All of a motor's cables meet in this box, 2,000 a year, in coolant splash. It stands on the flat top of the rear shield, which is 46 mm deep. From the shield's front edge and the centre line, M5 threads lie 17 and 37 mm back, 51 mm to each side. Power leads rise 18.5 mm back and 12 mm to one side, the encoder cable 37.5 mm back and 30 mm to the other, and the blower's cable 144 mm back in the middle. The blower's removable housing lies behind the shield and cannot carry the box. Two M20 and one M16 gland face forward. Inside go a 32 x 62 mm terminal block, a seven-pole strip, an earth screw and a socket that takes a 55 mm plug from its gland. A lid closes the top, with a skirt that hangs outside the walls to 4 mm below the rim, and the box must be earthed to the frame.

The blower's cable sets the length: the box covers the shield and reaches back over the blower, 156 x 134 mm and 43 mm high. With its posts and pads it suits die casting in A380, parted at the rim with 1 degree of draft.

Only the front 43 mm rests on the shield. Rails under the side walls carry the overhang, and pads round the four screws set a 1.3 mm gap for a gasket. Left bare, the pads also earth the box.

Most walls are 2.5 mm, but the gland wall is about 5 mm where the glands screw in, for three turns of a 1.5 mm pitch. Seats are milled flat there, because a drafted wall would tilt the seals.

Posts 9 mm above the floor hold block, strip, earth screw and socket bracket, so no thread pierces the floor. The bracket's posts leave 60 mm between socket and gland for the plug. The corner posts for the lid are cored from below to keep the metal even.

The model, in FreeCAD:

```python
"""Terminal box, about the middle of its underside: x toward the glands, y toward the power leads' side, z up.

The rear shield's front edge lies at x = 78.5 and its flat top at z = -1.3.
REAR_Z, BLOWER_Z, FAN_Z, FAN_LEAD_Z and BOX_X are places along the motor, from its flange face.
"""

import math
import FreeCAD as App
import Part
from FreeCAD import Vector

PITCH = {2.5: 0.45, 3: 0.5, 4: 0.7, 5: 0.8, 6: 1, 8: 1.25, 12: 1.75, 16: 1.5, 20: 1.5, 22: 1.5}
CORE = {2.5: 2.05, 3: 2.5, 4: 3.3, 5: 4.2, 6: 5, 8: 6.8, 12: 10.2, 16: 14.5, 20: 18.5}
CLEAR = {3: 3.4, 4: 4.5, 5: 5.5, 6: 6.6, 8: 9}
GASKET_GAP = 1.3
FRONT_L, HOUSING_L, REAR_L, BLOWER_L = 63, 195, 46, 111
HOUSING_Z = -FRONT_L
REAR_Z = HOUSING_Z - HOUSING_L
BLOWER_Z = REAR_Z - REAR_L
BOX_SCREW_OFF = 51
BOX_SCREW_Z = (-17, -37)
POWER_WAY = (12, -18.5, 13)
SIGNAL_WAY = (-30, -37.5, 8)
GUARD_T = 3
FAN_Z = BLOWER_Z - BLOWER_L + GUARD_T
FAN_LEAD_Z = FAN_Z + 10
BUSH_D = 7
BOX_L, BOX_W, BOX_H, BOX_X = 156, 134, 43, -336.5
BOX_WALL, BOX_FRONT_WALL, BOX_FLOOR, BOX_DRAFT, BOX_R = 2.5, 5.5, 3, 1, 2.5
LID_SCREW_SPAN = (143, 116)
LID_POST_R = 4
LID_TAP_DEPTH = 10
GLAND_H, GLAND_SEAT = 23.5, 77.2
GLANDS = [(-42.5, 20), (0, 16), (42.5, 20)]  # encoder, blower, motor: across, thread
GLAND_SIZES = {20: (26, 22, 8.5, 15.5, 28, 38, 13), 16: (19, 16, 8, 13, 23, 31.5, 9)}  # spanner, neck, four heights, cable
GLAND_SEAT_OVER = 1.5
POST_H, POST_TAP_DEPTH = 12, 8
ROW_X = -36  # the row of terminals
BLOCK_Y = 30
BLOCK_SPAN = 54
STRIP_Y = -32
STRIP_POLES = 7
STRIP_PITCH = 8
BRACKET_AT = (0, -42.5)
BRACKET_HOLES = [(13, -8), (13, 8)]
EARTH_AT = (38, 30)
GROMMETS = {16: (12, 21, 2), 8: (5, 12, 1.8)}  # hole: bore, and the lips' diameter and thickness
GROMMET_PANEL = 1.5
BOX_PAD_D = 10
BOX_SEAT_X = (33, 76)
RAIL_Y = (62, 65.3)
POST_CORE_D, POST_CORE_H = 5.6, 29  # the lid screws' posts are cored out from below
BOX_SCREWS = [(REAR_Z + z - BOX_X, side * BOX_SCREW_OFF) for z in BOX_SCREW_Z for side in (1, -1)]
LID_SCREWS = [(a * LID_SCREW_SPAN[0] / 2, b * LID_SCREW_SPAN[1] / 2) for a in (1, -1) for b in (1, -1)]
BOX_WAYS = [(REAR_Z + POWER_WAY[1] - BOX_X, POWER_WAY[0], 16), (REAR_Z + SIGNAL_WAY[1] - BOX_X, SIGNAL_WAY[0], BUSH_D), (FAN_LEAD_Z - BOX_X, 0, 8)]
BLOCK_POSTS = [(ROW_X, BLOCK_Y + side * BLOCK_SPAN / 2) for side in (1, -1)]
STRIP_POSTS = [(ROW_X, STRIP_Y + side * (STRIP_POLES - 4) * STRIP_PITCH / 2) for side in (1, -1)]
BRACKET_POSTS = [(BRACKET_AT[0] + x, BRACKET_AT[1] + y) for x, y in BRACKET_HOLES]
POSTS = {4: BLOCK_POSTS + BRACKET_POSTS, 2.5: STRIP_POSTS, 5: [EARTH_AT]}  # thread: places
DOWN = Vector(0, 0, -1)


def tan(angle):
    return math.tan(math.radians(angle))


def outline(corners, z, inset=0):
    """A wire at height z through square corners (x, y, radius), counterclockwise, moved inward by inset."""
    points = [Vector(x, y, z) for x, y, radius in corners]
    arcs = []
    for i, point in enumerate(points):
        before = (point - points[i - 1]).normalize()
        after = (points[(i + 1) % len(points)] - point).normalize()
        turn = before.cross(after).z  # 1 at an outer corner, -1 at an inner one
        inward = after - before
        corner = point + inward * (inset * turn)
        radius = corners[i][2] - inset * turn
        middle = corner + inward * (radius * (1 - math.sqrt(0.5)))
        arcs.append((corner - before * radius, middle, corner + after * radius))
    edges = []
    for i, arc in enumerate(arcs):
        edges.append(Part.LineSegment(arcs[i - 1][2], arc[0]).toShape())
        edges.append(Part.Arc(*arc).toShape())
    return Part.Wire(edges)


def mirrored(half):
    return half + [(x, -y, radius) for x, y, radius in half[::-1]]


def oblong(length, width, radius):
    return [(a * length / 2, b * width / 2, radius) for a, b in ((1, 1), (-1, 1), (-1, -1), (1, -1))]


def hanging(corners, top, depth, angle):
    """A prism below z = top that narrows downward by its draft."""
    return Part.makeLoft([outline(corners, top), outline(corners, top - depth, depth * tan(angle))], True, True)


def drill_depth(thread, depth):
    return depth + 2 * PITCH[thread]


def tapped(thread, depth, top):
    """A blind tapped hole below the point top, with the core hole under it."""
    hole = Part.makeCylinder(thread / 2, depth, top, DOWN)
    return hole.fuse(Part.makeCylinder(CORE[thread] / 2, drill_depth(thread, depth), top, DOWN))


def box_room():
    """The inside of the box at its rim: thick toward the glands, with a post for a lid screw in each corner."""
    front, back, wide = BOX_L / 2 - BOX_FRONT_WALL, BOX_WALL - BOX_L / 2, BOX_W / 2 - BOX_WALL
    x, y = (span / 2 - LID_POST_R for span in LID_SCREW_SPAN)
    return mirrored([(front, y, 2), (x, y, 1.2), (x, wide, 2), (-x, wide, 2), (-x, y, 3), (back, y, 2)])


def post_cores():
    return [Part.makeCone(POST_CORE_D / 2, POST_CORE_D / 2 - POST_CORE_H * tan(1.8), POST_CORE_H, Vector(x, y, 0)) for x, y in LID_SCREWS]


def terminal_box_casting():
    casting = hanging(oblong(BOX_L, BOX_W, BOX_R), BOX_H, BOX_H, BOX_DRAFT)
    casting = casting.cut(hanging(box_room(), BOX_H, BOX_H - BOX_FLOOR, 1.3 * BOX_DRAFT))
    posts = []
    for thread, places in POSTS.items():
        for x, y in places:
            posts.append(Part.makeCone(thread / 2 + 2.5, thread / 2 + 2.2, POST_H - BOX_FLOOR, Vector(x, y, BOX_FLOOR)))
    casting = casting.fuse(posts).removeSplitter()
    casting = casting.makeFillet(0.8, [e for e in casting.Edges if abs(e.CenterOfMass.z - BOX_FLOOR) < 0.1])
    casting = casting.cut(post_cores())

    feet = []
    for x, y in BOX_SCREWS:  # left bare, they earth the frame
        feet.append(Part.makeCone(BOX_PAD_D / 2 - 0.2, BOX_PAD_D / 2, GASKET_GAP, Vector(x, y, -GASKET_GAP)))
    for way in (1, -1):  # rails under the side walls carry the overhang
        rail = hanging(oblong(BOX_SEAT_X[1] - BOX_SEAT_X[0], RAIL_Y[1] - RAIL_Y[0], 1), 0, GASKET_GAP, 8)
        feet.append(rail.translated(Vector(sum(BOX_SEAT_X) / 2, way * sum(RAIL_Y) / 2, 0)))
    casting = casting.fuse(feet).removeSplitter()

    recesses = []
    for x, y, hole in BOX_WAYS[::2]:  # recesses for the grommets' lower lips
        recesses.append(Part.makeCone(GROMMETS[hole][1] / 2 + 1.5, GROMMETS[hole][1] / 2 + 1, BOX_FLOOR - GROMMET_PANEL, Vector(x, y, 0)))
    return casting.cut(recesses)


def gland_seat_d(thread):
    return GLAND_SIZES[thread][0] + 2 * GLAND_SEAT_OVER + 1


box = terminal_box_casting()
for thread, places in POSTS.items():
    box = box.cut([tapped(thread, POST_TAP_DEPTH, Vector(x, y, POST_H)) for x, y in places])
box = box.cut([tapped(4, LID_TAP_DEPTH, Vector(x, y, BOX_H)) for x, y in LID_SCREWS])
for x, y, diameter in BOX_WAYS + [(x, y, CLEAR[5]) for x, y in BOX_SCREWS]:
    box = box.cut(Part.makeCylinder(diameter / 2, 2 * BOX_FLOOR + 1, Vector(x, y, -BOX_FLOOR)))
for y, thread in GLANDS:
    box = box.cut(Part.makeCylinder(gland_seat_d(thread) / 2, 2, Vector(GLAND_SEAT, y, GLAND_H), Vector(1, 0, 0)))
    depth = BOX_FRONT_WALL + 2
    box = box.cut(Part.makeCylinder(thread / 2, depth + 2, Vector(GLAND_SEAT - depth, y, GLAND_H), Vector(1, 0, 0)))

result = box.removeSplitter()
Part.show(result)
```
